Back, roof and floor of a talking desk companion are one piece, made 10,000 times a year. Measured behind (B) and above (A) the centre of its front edge, it meets a 130 x 122 mm front half with a lip 1 mm thick and 2 mm deep, and carries: case screws of 2.9 mm at ±46, A±44, into bosses ending at B8; a 22.4 mm button at B32, over a 36 mm square board, 1 mm thick, topped at A52.5; a 40 mm speaker at A6, in a chamber cup screwed on at ±30.5, A23 and A-11; microphones at ±32, A51; a USB-C socket at A-40 for plugs of 12.35 x 6.5 mm; a crosswise cell, 18.6 x 69 mm, at B47, A-45, and its clamp, with 12 mm toes in the floor at ±24, B34.5 and screws at ±24, A-29.5, on bosses ending at B60; and 19 mm feet at ±31.5, B11 and ±26, B53. It may reach B90, and bears 50 N on the button and 300 N forward from the cell.

Almost everything here can be drawn along the depth, so one deep injection moulding in ABS replaces a frame and brackets. One slide forms the button's hole; the other forms the foot seats, label recess and clamp slots underneath.

- **Size:** the back lies at B77. Walls are 2.4 mm with 1 degree of draft.
- **Pat:** a shelf hangs under the roof on two webs. Two runners on it carry the board right under the switch. Their root radii stay at 0.5 to 0.6 mm, since thicker roots would sink more. Even so, draft makes the shelf 2.7 mm thick where it meets the 2.4 mm back, and it will leave a sink mark there; the mould needs a texture on the back to mask it.
- **Case screws:** wells 67 mm deep bring the heads to B10, close to the seam, with funnels that guide the screw.
- **Cell:** two saddles and two end ribs locate it. The floor slots and two bosses take the clamp's 300 N.
- **Sound:** 61 holes of 2.4 mm form the grille. The microphone ports flare outward from 1 mm.
- **USB:** a 13 x 7 mm relief lets the plug's body in.

The model, in CadQuery:

```python
"""Rear shell. y is the brief's B; z counts from the desk, so that A = z - 64."""

import math
import cadquery as cq


def tan(degrees):
    return math.tan(math.radians(degrees))


BODY_W, BODY_H, BODY_R, BODY_BOW = 130, 122, 30, 0.7
FOOT_H = 3
MID = FOOT_H + BODY_H / 2
REAR, REAR_ROLL = 77, 13
WALL = 2.4
DRAFT, RIB_DRAFT = 1, 0.5
RIB, STOUT_RIB = 1.0, 1.4  # at the tip
INSIDE = REAR - WALL
SEAM_LEAN, SEAM_GAP = 2, 0.2
LAND = 1.25
LIP_DEEP = 2
TAB_LEAD = 1.5
TAB_LEAD_L = 3
FOAM_FITTED = 2
SCREW_D = 2
PILOT = 1.65
BOSS = 4.4
LARGE_CLEAR = 3.2
LARGE_BOSS = 5.8
WELL_X = 46
WELL_Z = 44
WELL_Y = 8
WELL_WALL = 1.4
WELL_FLOOR = 2
GUSSET_Y = 24
WELL_D, WELL_SEAT, WELL_FUNNEL, WELL_SOCKET = 8.5, 6, 3, 2.5  # room for a bit with a holding sleeve; funnels lead in screw and boss
WELLS = [(i * WELL_X, MID + j * WELL_Z) for j in (1, -1) for i in (1, -1)]
CORNERS = [cq.Location((x, z, 0), (0, 0, 1), turn) for (x, z), turn in zip(WELLS, (45, 135, -45, -135))]  # x points into the shell's corner
THIN_BOARD_T = 1
BUTTON_Y = 32
BUTTON_D = 22.4
BUTTON_GAP = 0.4
ROOF = MID + BODY_H / 2 - BUTTON_Y * tan(DRAFT)
TOP_Z = 116.5
TOP_W = 36
TOP_REAR = 17
RAIL_LIP, RAIL_PLAY, RAIL_Y, END_PLAY = 1.5, 0.3, 22, 0.3
SHELF_DROP, SHELF_T, RUNNER_X, RUNNER_T = 4.2, 1.8, 2.7, 1.2  # two runners on a shelf carry the board right under the switch
RAIL_SPREAD = (BUTTON_Y + TOP_REAR - RAIL_Y) * tan(RIB_DRAFT)  # what the draft takes along the board
SHELF_X, SHELF_Z, SHELF_R = TOP_W / 2 + RAIL_PLAY + RAIL_SPREAD, TOP_Z - SHELF_DROP, 1.5  # its inside corners
SHELF_ROOT, RUNNER_ROOT = WALL / 4, 0.5  # radii at their roots, kept small against sink in roof and back
MIC_X = 32
MIC_Z = 115
MIC_PORT = 1
MIC_MOUTH = 1.7
MIC_SEAT_Y = 71.2
MIC_SEAT_D = 5
MIC_MESH_T = 0.15
BOOT_H = 1.6
BOOT_SQUEEZE = 0.35
MIC_BOARD_Y = MIC_SEAT_Y - MIC_MESH_T - BOOT_H + BOOT_SQUEEZE  # its rear face
MIC_SCREWS = [(i * MIC_X, -7.5) for i in (1, -1)]
MIC_PEG_X, MIC_PEG_Z = 9, MIC_Z - 11
MIC_PEG_D = 1.8
MIC_REST_D = 3.4
SPEAKER_Z, SPEAKER_Y = 70, INSIDE - 5.9  # the back of its flange
SPEAKER_PITCH = 33
SPEAKER_HOLE = 3.2
SPEAKER_RING = 2
SEAT_D = 36.8
GRILLE_HOLE, GRILLE_PITCH, GRILLE_RINGS = 2.4, 3.6, 4
CUP_R = 6
CUP_SCREWS = [(i * 30.5, j * 17) for j in (1, -1) for i in (1, -1)]
SPEAKER_SCREWS = [(i * SPEAKER_PITCH / 2, -i * SPEAKER_PITCH / 2) for i in (1, -1)]  # pegs of the shell enter the other two holes
CHAMBER_W = 50.4
USB_Z, USB_W, USB_H, USB_TALL, USB_RELIEF = 24, 8.94, 3.26, 9.3, 1
RELIEF_W, RELIEF_H, RELIEF_R = 13, 7, 1  # for the largest USB Type-C overmould, 12.35 x 6.5
USB_Y = REAR - USB_RELIEF - USB_TALL  # the face of the board
USB_SCREW_X = 11.5
CELL_D = 18.6
CELL_Y = 47
CELL_Z = 19
CELL_ROOM = 72
CELL_LEAD = 0.5
CRADLE_X = 24
CLAMP_Z = 34.5
CLAMP_T = 2.4
CLAMP_BOSS_Y = 60
PILLAR_HOOD = 1
CLAMP_LOW = 7
TOE_W = 12
TOE_PLAY = 0.3
CLAMP_Y = CELL_Y - CELL_D / 2 - FOAM_FITTED
FOOT_X = 31.5
FOOT_FRONT = 11
FOOT_D = 19
REAR_FOOT_X, FOOT_REAR = 26, 53
SEAT_Z = 5
SEAT_SLOPE = 3.5
PEG_D = 3
PEG_X = 2.5
COLLAR_D, COLLAR_Z = 4.4, 5.7  # the peg's root stands in a counterbore, which leads the barb in
PEG_LAND_W, PEG_LAND_Z = 5.6, 6.8  # lands under the front barbs, as high as the drafted floor is under the rear ones
FEET = [cq.Location((i * x, y, 0), (0, 0, 1), 90 - 90 * i) for x, y in ((FOOT_X, FOOT_FRONT), (REAR_FOOT_X, FOOT_REAR)) for i in (1, -1)]
LABEL_W = 30
LABEL_H = 22
LABEL_SUNK = 0.45

SEAM = cq.Plane((0, 0, MID), (1, 0, 0), (0, -1, tan(SEAM_LEAN)))
FOOT_SEAT = cq.Plane((0, 0, SEAT_Z), (1, 0, tan(SEAT_SLOPE)), (-tan(SEAT_SLOPE), 0, 1))
LABEL_SEAT = cq.Plane((0, BUTTON_Y, FOOT_H + BUTTON_Y * tan(DRAFT) + LABEL_SUNK), (1, 0, 0), (0, -tan(DRAFT), 1))
TOP = cq.Location((0, BUTTON_Y, TOP_Z), (1, 0, 0), RIB_DRAFT)


def forward(x, y, z):
    """A place whose z axis looks forward and whose y axis looks up."""
    return cq.Location(cq.Plane((x, y, z), (1, 0, 0), (0, -1, 0)))


def pair(x, y, z):
    return [forward(x, y, z), forward(-x, y, z)]


def turned(angle):
    return cq.Location((0, 0, 0), (0, 0, 1), angle)


def rearward(y, z):
    return cq.Workplane(cq.Plane((0, y, z), (-1, 0, 0), (0, 1, 0)))


def placed(part, places):
    """Copies of a part, one at each place."""
    return cq.Workplane(obj=cq.Compound.makeCompound([part.val().moved(place) for place in places]))


def ahead(offset):
    """All that lies in front of the seam, when that is moved forward by the offset."""
    return cq.Workplane(SEAM).workplane(offset=offset).rect(2 * BODY_W, 2 * BODY_W).extrude(BODY_W)


def bowed(y, w, h, r, bow):
    """A rectangle with bowed sides and round corners, all arcs tangent."""
    cx, cy = w / 2 - bow - r, h / 2 - bow - r
    s, t = 2 * math.atan(bow / cy), 2 * math.atan(bow / cx)
    side_x, side_y = cx + r * math.cos(s), cy + r * math.sin(s)
    top_x, top_y = cx + r * math.sin(t), cy + r * math.cos(t)
    return (
        cq.Workplane("XZ", origin=(0, y, MID))
        .moveTo(side_x, -side_y)
        .threePointArc((w / 2, 0), (side_x, side_y))
        .radiusArc((top_x, top_y), -r)
        .threePointArc((0, h / 2), (-top_x, top_y))
        .radiusArc((-side_x, side_y), -r)
        .threePointArc((-w / 2, 0), (-side_x, -side_y))
        .radiusArc((-top_x, -top_y), -r)
        .threePointArc((0, -h / 2), (top_x, -top_y))
        .radiusArc((side_x, -side_y), -r)
        .close()
        .val()
    )


def body_outline(y, inset):
    """The drafted body's outline at y."""
    inset += y * tan(DRAFT)
    return bowed(y, BODY_W - 2 * inset, BODY_H - 2 * inset, BODY_R - inset, BODY_BOW)


def cone(bottom, top, height):
    return cq.Workplane(obj=cq.Solid.makeCone(bottom, top, height))


def post(d, length, slope=RIB_DRAFT):
    """A boss or pin, d across at its tip on z = 0, that widens down to its root."""
    return cone(d / 2 + length * tan(slope), d / 2, length).translate((0, 0, -length))


def rib(w, h, length):
    """A rib, w by h at its tip on z = 0, that widens down to its root."""
    spread = 2 * length * tan(RIB_DRAFT)
    return cq.Workplane(origin=(0, 0, -length)).rect(w + spread, h + spread).extrude(length, taper=RIB_DRAFT)


def block(w, h, r, length, slope):
    """A block with round corners, w by h on z = 0, that widens downward."""
    spread = length * tan(slope)
    root = cq.Sketch().rect(w + 2 * spread, h + 2 * spread).vertices().fillet(r + spread)
    tip = cq.Sketch().rect(w, h).vertices().fillet(r)
    return cq.Workplane().placeSketch(root.moved(cq.Location((0, 0, -length))), tip).loft()


def pilot(deep):
    """The drafted hole of a boss, down from z = 0, with its lead-in."""
    lead = 0.2 * SCREW_D
    return post(PILOT, deep, -RIB_DRAFT).union(cone(PILOT / 2 - 0.1, SCREW_D / 2 + 0.1, lead).translate((0, 0, -lead)))


def lead_in(wide, long, across):
    """The wedge that chamfers a rib's tip on z = 0, on its side x = 0; the rib lies toward -x and -z."""
    return cq.Workplane("XZ").polyline([(-wide, 0), (wide, -2 * long), (wide, 0)]).close().extrude(across / 2, both=True)


def rear_body(inset):
    """The rear shell's skin, or a body that much inside it."""
    outlines = [body_outline(y, inset) for y in (REAR - inset, -5)]
    body = cq.Workplane(obj=cq.Solid.makeLoft(outlines, True))
    return body.faces(">Y").edges().fillet(REAR_ROLL - inset)


def cell_cradle():
    """Two saddles, two end ribs that are braced on the lower wells, and the gussets of the clamp's bosses."""
    front = CELL_Y - 5
    end_x = (CELL_ROOM + STOUT_RIB) / 2
    cell = (
        cq.Workplane("YZ", origin=(0, CELL_Y, CELL_Z))
        .circle(CELL_D / 2)
        .extrude(CRADLE_X + 2, both=True)
        .polyline([(-6, -CELL_D / 2 - 0.6), (1, -CELL_D / 2 + 0.1), (7, 0), (7, 12), (-6, 12)])
        .close()
        .extrude(CRADLE_X + 2, both=True)
    )
    leads = [forward(i * CELL_ROOM / 2, front, CELL_Z) * turned(90 + 90 * i) for i in (1, -1)]
    gusset_h = CLAMP_Z - CELL_Z
    return (
        placed(rib(RIB, 24, REAR - front), pair(CRADLE_X, front, CELL_Z + 7 - 12))
        .cut(cell)
        .union(placed(rib(STOUT_RIB, 20, REAR - front), pair(end_x, front, CELL_Z + 3 - 10)))
        .cut(placed(lead_in(CELL_LEAD, 4 * CELL_LEAD, 2 * CELL_D), leads))
        .union(placed(rib(WELL_X - end_x, RIB, REAR - front), pair((WELL_X + end_x) / 2, front + 1, MID - WELL_Z)))
        .union(placed(rib(RIB + 0.1, gusset_h, REAR - CLAMP_BOSS_Y), pair(CRADLE_X, CLAMP_BOSS_Y + PILLAR_HOOD + 1, CLAMP_Z - gusset_h / 2)))
    )


def top_shelf():
    """The shelf that hangs under the roof on two webs."""
    length = REAR - RAIL_Y
    low = SHELF_Z - SHELF_T

    def lengthwise(edge):
        return RAIL_Y + 1 < edge.Center().y < REAR - 1

    outer = placed(rib(2 * (SHELF_X + STOUT_RIB), ROOF - low, length), [forward(0, RAIL_Y, (ROOF + low) / 2)])
    outer = outer.faces("<Z").edges().filter(lengthwise).fillet(SHELF_R + STOUT_RIB)
    inner = rearward(RAIL_Y, SHELF_Z + 12).rect(2 * SHELF_X, 24).extrude(length, taper=RIB_DRAFT)
    inner = inner.faces("<Z").edges().filter(lengthwise).fillet(SHELF_R)
    return outer.cut(inner).intersect(rear_body(WALL / 2))


def top_runners():
    """The top board lies on them. Behind it they rise to the roof, stop it and take the button's key between them."""
    tall = ROOF - SHELF_Z
    board = (
        cq.Workplane()
        .box(TOP_W, REAR, tall, centered=(True, False, False))
        .translate((0, TOP_REAR + END_PLAY - REAR, -THIN_BOARD_T))
    )
    return (
        placed(rib(RUNNER_T, tall, REAR - RAIL_Y), pair(RUNNER_X, RAIL_Y, SHELF_Z - SHELF_T / 2 + tall / 2))
        .cut(placed(board, [TOP]))
        .cut(placed(lead_in(TAB_LEAD, TAB_LEAD_L, TOP_W), [forward(0, RAIL_Y, TOP_Z - THIN_BOARD_T) * turned(90)]))
        .intersect(rear_body(WALL / 2))
    )


def rear_fittings():
    """Screw wells, the shelf's lips, speaker and microphone seats, chamber wall, cradle, lands and bosses inside the rear shell."""
    wells = placed(post(WELL_D + 2 * WELL_WALL, REAR, DRAFT), [forward(x, WELL_Y - WELL_SOCKET, z) for x, z in WELLS])
    gussets = placed(rib(14, RIB, REAR - GUSSET_Y), [forward(0, GUSSET_Y, 0) * corner * cq.Location((7, 0, 0)) for corner in CORNERS])
    lip_z = TOP_Z + TOP_REAR * tan(RIB_DRAFT) + RAIL_PLAY + RAIL_SPREAD
    lips = placed(  # over the top board's edges
        rib(RAIL_LIP + STOUT_RIB / 2, RIB, REAR - RAIL_Y),
        pair(SHELF_X - RAIL_LIP / 2 + STOUT_RIB / 4, RAIL_Y, lip_z + RIB / 2),
    )
    lands = placed(rib(PEG_LAND_W, WALL, REAR - FOOT_FRONT), pair(FOOT_X + PEG_X, FOOT_FRONT - PEG_D, PEG_LAND_Z - WALL / 2))
    speaker_seat = placed(
        post(SEAT_D + 1.4, 5, DRAFT).cut(post(SEAT_D - 1.4, 5, -DRAFT)),
        [forward(0, SPEAKER_Y + SPEAKER_RING + FOAM_FITTED, SPEAKER_Z)],
    )
    chamber = placed(
        block(CHAMBER_W + 1.3, CHAMBER_W + 1.3, CUP_R + 2.85, 7, DRAFT).cut(
            block(CHAMBER_W - 1.3, CHAMBER_W - 1.3, CUP_R + 1.55, 7, -DRAFT)
        ),
        [forward(0, SPEAKER_Y + FOAM_FITTED, SPEAKER_Z)],
    )
    speaker_pegs = placed(post(SPEAKER_HOLE - 0.4, 9), [forward(-x, SPEAKER_Y - 1, SPEAKER_Z + z) for x, z in SPEAKER_SCREWS])
    mic_seats = placed(post(MIC_SEAT_D, 6, DRAFT), pair(MIC_X, MIC_SEAT_Y, MIC_Z))
    mic_peg = post(MIC_REST_D, 7).union(cone(MIC_PEG_D / 2, MIC_PEG_D / 2 - 0.2, 2.5 * THIN_BOARD_T))
    mic_pegs = placed(mic_peg, pair(MIC_PEG_X, MIC_BOARD_Y, MIC_PEG_Z))
    bosses = placed(post(BOSS, REAR - CLAMP_BOSS_Y), [forward(*boss) for boss in rear_bosses() + microphone_bosses()])
    return (
        cell_cradle()
        .union(wells)
        .union(gussets)
        .union(lips)
        .union(lands)
        .union(speaker_seat)
        .union(chamber)
        .union(speaker_pegs)
        .union(mic_seats)
        .union(mic_pegs)
        .union(bosses)
        .intersect(rear_body(WALL / 2))
    )


def rear_bosses():
    """The tops of the bosses for chamber cup, USB board and cell clamp."""
    return [*((x, SPEAKER_Y, SPEAKER_Z + z) for x, z in CUP_SCREWS),
            *((i * x, y, z) for x, y, z in ((USB_SCREW_X, USB_Y, USB_Z), (CRADLE_X, CLAMP_BOSS_Y, CLAMP_Z)) for i in (1, -1))]


def microphone_bosses():
    return [(x, MIC_BOARD_Y, MIC_Z + z) for x, z in MIC_SCREWS]


def screw_well():
    """The well behind a case screw's seat on z = 0, its hole, and the socket for the front shell's boss."""
    profile = [
        (0, -WELL_FUNNEL - REAR),
        (WELL_D / 2 + REAR * tan(DRAFT), -WELL_FUNNEL - REAR),
        (WELL_D / 2, -WELL_FUNNEL),
        (WELL_SEAT / 2, 0),
        (LARGE_CLEAR / 2 + 0.3, 0),
        (LARGE_CLEAR / 2, 0.3),
        (LARGE_CLEAR / 2, WELL_FLOOR),
        (LARGE_BOSS / 2 + 0.15, WELL_FLOOR),
        (WELL_D / 2, WELL_FLOOR + WELL_SOCKET),
        (0, WELL_FLOOR + WELL_SOCKET),
    ]
    return cq.Workplane("XZ").polyline(profile).close().revolve(360, (0, 0, 0), (0, 1, 0))


def toe_slots():
    """The slots in the floor, on whose front faces the cell clamp's toes bear."""
    deep = CLAMP_T + TOE_PLAY
    return placed(
        rib(TOE_W + 2 * TOE_PLAY, deep, 2 * CLAMP_LOW),
        [cq.Location((i * CRADLE_X, CLAMP_Y - CLAMP_T + deep / 2, CLAMP_LOW)) for i in (1, -1)],
    )


def foot_seat():
    """What is taken from the floor for one foot."""
    return (
        post(FOOT_D + 0.2, 10, DRAFT)
        .translate((0, 0, SEAT_Z + 1))
        .cut(cq.Workplane(FOOT_SEAT).rect(2 * FOOT_D, 2 * FOOT_D).extrude(FOOT_D))
        .union(post(PEG_D + 0.1, 5, DRAFT).translate((PEG_X, 0, SEAT_Z + 3)))
        .union(post(COLLAR_D + 0.2, 2, DRAFT).translate((PEG_X, 0, COLLAR_Z + 0.1)))
    )


def label_seat():
    return placed(block(LABEL_W + 0.6, LABEL_H + 0.6, 2.3, 8, 3 * DRAFT), [cq.Location(LABEL_SEAT)])


def button_hole():
    r = BUTTON_D / 2 + BUTTON_GAP - 0.1
    return cone(r, r + 10 * tan(DRAFT), 10).translate((0, BUTTON_Y, ROOF - WALL - 1))


def grille():
    holes = rearward(INSIDE - 0.2, SPEAKER_Z).circle(GRILLE_HOLE / 2)
    for ring in range(1, GRILLE_RINGS + 1):
        holes = holes.polarArray(ring * GRILLE_PITCH, 0, 360, 6 * ring).circle(GRILLE_HOLE / 2)
    return holes.extrude(WALL + 1)


def joined_at_roots(shell, fitting, front):
    """Joins a fitting to the shell and selects the edges behind front along which they meet."""

    def is_root(edge):
        middle = edge.positionAt(0.5)
        spot = cq.Vertex.makeVertex(*middle.toTuple())
        return front < middle.y < REAR and all(spot.distance(part.val()) < 0.01 for part in (shell, fitting))

    return shell.union(fitting).edges().filter(is_root)


def make_rear_shell():
    rebate = rear_body(LAND).intersect(ahead(-SEAM_GAP / 2 - LIP_DEEP))
    shell = rear_body(0).cut(ahead(-SEAM_GAP / 2)).cut(rear_body(WALL)).cut(rebate)
    shell = joined_at_roots(shell, top_shelf(), RAIL_Y + 1).fillet(SHELF_ROOT)
    shell = joined_at_roots(shell, top_runners(), BUTTON_Y).fillet(RUNNER_ROOT)
    shell = (
        shell.cut(button_hole())
        .union(rear_fittings())
        .cut(placed(foot_seat(), FEET))
        .cut(label_seat())
        .cut(toe_slots())
        .cut(placed(screw_well(), [forward(x, WELL_Y + WELL_FLOOR, z) for x, z in WELLS]))
        .cut(placed(cone(MIC_MOUTH / 2, MIC_PORT / 2, REAR - MIC_SEAT_Y), pair(MIC_X, REAR, MIC_Z)))
    )
    for boss in rear_bosses() + microphone_bosses():
        shell = shell.cut(placed(pilot(INSIDE + 0.8 - boss[1]), [forward(*boss)]))
    # USB Type-C opening, and relief for the plug's body
    usb = rearward(INSIDE - 0.2, USB_Z).rect(USB_W + 0.4, USB_H + 0.4).extrude(WALL).edges("|Y").fillet(1.5)
    relief = placed(block(RELIEF_W, RELIEF_H, RELIEF_R, 2, 5), [forward(0, REAR - USB_RELIEF, USB_Z)])
    return shell.cut(grille()).cut(usb).cut(relief)


result = make_rear_shell()
```
